- Closes the service window in the rear wall of a tracked robot's hull, and carries the main switch and a data socket.
- Datum: centre of the window, seen from behind.
- Window: 120 x 36 mm, corners R9. A 1 mm rubber gasket lies between wall and plate.
- The wall has M4 threads at (±70, ±20) and (±18, ±24).
- Switch and socket: M16 x 1 bushes 12 mm long, at (±24, 0), each with a 20 mm collar outside and a 3 mm nut inside.
- The wall is flat and free for 100 mm to each side, 42 mm up and 45 mm down.
- Loads: a hand turning the switch or pulling a plug.
- Outdoors, IP65, -20 to +60 °C.
- 40 a year.

The plate has to press a gasket evenly and stay flat when someone pulls a plug. It is a flat blank of 5052 sheet, cut by laser in one pass with all its holes, so it needs no tooling.

At 3 mm thick it leaves 9 mm of each 12 mm bush for the 3 mm nut. The outline is 160 x 60 mm with R4 corners. That covers the window by 20 mm at the ends and 12 mm above and below, so the gasket has a land on both sides of every screw. The screws nearest an edge still have 6 mm to it.

The eight screw holes are 4.5 mm, which takes up the position error of the threads in the wall. The two fittings sit in 16.2 mm holes, the standard panel hole for a 16 mm control.

The part in build123d (millimetres):

```python
"""Tail plate, in the hull's axes: X forward, Y to the robot's left, Z up. The window's centre lies at (-292, 0, -10), on the wall's outer face."""

import math
from dataclasses import dataclass, replace
from build123d import *

X = Vector(1, 0, 0)
Z = Vector(0, 0, 1)
CUT = Mode.SUBTRACT


def chain(corners):
    """A closed sketch. Each corner is one point, a chamfer's two or an arc's three; lines join them."""
    with BuildSketch() as sketch:
        with BuildLine():
            for corner, following in zip(corners, corners[1:] + corners[:1]):
                if len(corner) > 1:
                    (Line if len(corner) == 2 else ThreePointArc)(*corner)
                if (Vector(corner[-1]) - Vector(following[0])).length > 1e-6:
                    Line(corner[-1], following[0])
        make_face()
    return sketch.sketch


def outline(*points):
    """A polygon of (x, y), (x, y, radius) or (x, y, -chamfer)."""
    corners = []
    for before, point, after in zip(points[-1:] + points[:-1], points, points[1:] + points[:1]):
        p, size = Vector(point[:2]), point[2] if len(point) > 2 else 0
        a, b = (Vector(before[:2]) - p).normalized(), (Vector(after[:2]) - p).normalized()
        half = math.radians(a.get_angle(b)) / 2
        if size > 0:
            leg = size / math.tan(half)
            corners.append((p + a * leg, p + (a + b).normalized() * (size / math.sin(half) - size), p + b * leg))
        else:
            corners.append((p - a * size, p - b * size) if size else (p,))
    return chain(corners)


def oblong(x0, x1, y0, y1, corner=0):
    return outline((x0, y0, corner), (x1, y0, corner), (x1, y1, corner), (x0, y1, corner))


def along_x(sketch, x0, x1, mode=Mode.ADD):
    """The sketch lies in Y and Z."""
    extrude(Plane.YZ.offset(x0) * sketch, amount=x1 - x0, dir=X, mode=mode)


def facing(point, way):
    """A place whose Z points that way."""
    way = Vector(way).normalized()
    return Location(Plane(point, x_dir=Z.cross(way) if abs(way.Z) < 0.99 and abs(way.Y) < 0.99 else X, z_dir=way))


def turned(*profile, at=(Location(),), mode=Mode.ADD):
    """Revolves an outline of (radius, z) about the Z of each place."""
    solid = Solid.revolve((Plane.XZ * outline(*profile)).face(), 360, Axis.Z)
    add([place * solid for place in at], mode=mode)


def holes(diameter, depth, at, mouth=0):
    """Sunk along -Z of each place."""
    r = diameter / 2
    turned((0, 0), *([(r + mouth, 0), (r, -mouth)] if mouth else [(r, 0)]), (r, -depth), (0, -depth), at=at, mode=CUT)


def spots(points, way, level):
    """Places on a face that looks along an axis; the points are in the other two."""
    return [facing((level, a, b) if way.X else (a, level, b) if way.Y else (a, b, level), way) for a, b in points]


PITCH = {2: 0.4, 2.5: 0.45, 3: 0.5, 4: 0.7, 5: 0.8, 6: 1, 8: 1.25}
CLEARANCE = {2: 2.4, 2.5: 2.9, 3: 3.4, 4: 4.5, 5: 5.5, 6: 6.6, 8: 9}
CAP_HEAD = {2: 3.8, 2.5: 4.5, 3: 5.5, 4: 7, 5: 8.5, 6: 10, 8: 13}
CAP, SUNK, BUTTON = "Cap", "Countersunk", "Button"


@dataclass
class Screws:
    """A set of like screws, fitted with medium thread lock. The places lie where the thread begins, Z toward the head, which seats a grip above."""
    head: str
    size: float
    length: float
    grip: float
    places: list
    sink: float = 0  # how far the head's seat lies below the face

    @property
    def name(self):
        return f"{self.head} screw M{self.size}x{self.length}"

    def moved(self, frame):
        return replace(self, places=[frame * p for p in self.places])

    def seen_from(self, frame):
        return self.moved(frame.inverse())

    def clear(self):
        r, top = CLEARANCE[self.size] / 2, self.grip + self.sink
        if self.head == SUNK:
            wide = 1.12 * self.size + self.sink
            head = [(r, top - wide + r), (wide, top), (wide, top + 0.5), (0, top + 0.5)]
        else:
            wide = (CAP_HEAD[self.size] if self.head == CAP else 1.9 * self.size) / 2 + 0.3
            head = [(r, self.grip), *([(wide, self.grip), (wide, top)] if self.sink else []), (0, top)]
        turned((0, 0), (r, 0), *head, at=self.places, mode=CUT)

    def depth(self):
        return round(self.length - self.grip + 1.6 * PITCH[self.size], 1)

    def tap(self, through=0):
        r, core, depth = self.size / 2, (self.size - PITCH[self.size]) / 2, self.depth()
        drilled = round(depth + 1.7 * PITCH[self.size], 1)
        end = [(r, -through), (0, -through)] if through else [(r, -depth), (core, -depth), (core, -drilled), (0, -drilled)]
        turned((0, 0), (r, 0), *end, at=self.places, mode=CUT)

    def threads(self):
        """The tapped holes: diameter, pitch and both ends of each."""
        return [{"male": False, "d": self.size, "pitch": PITCH[self.size], "from": tuple(p.position), "to": tuple((p * Pos(Z=-self.depth())).position)} for p in self.places]


TAIL_X = -292
GASKET = 1
TAIL_FITTINGS = [(24, -10), (-24, -10)]
TAIL_T = 3
TAIL_FACE = TAIL_X - GASKET - TAIL_T
TAIL_SCREWS = Screws(BUTTON, 4, 12, TAIL_T + GASKET, spots([*((y, z) for y in (-70, 70) for z in (-30, 10)), *((y, z) for y in (-18, 18) for z in (-34, 14))], -X, TAIL_X))
TAIL_PLATE = (-80, 80, -40, 20, 4)

with BuildPart() as plate:
    along_x(oblong(*TAIL_PLATE), TAIL_FACE, TAIL_X - GASKET)
    holes(16.2, TAIL_T, spots(TAIL_FITTINGS, -X, TAIL_FACE))  # the panel hole of 16 mm controls
    TAIL_SCREWS.clear()

result = plate.part
```
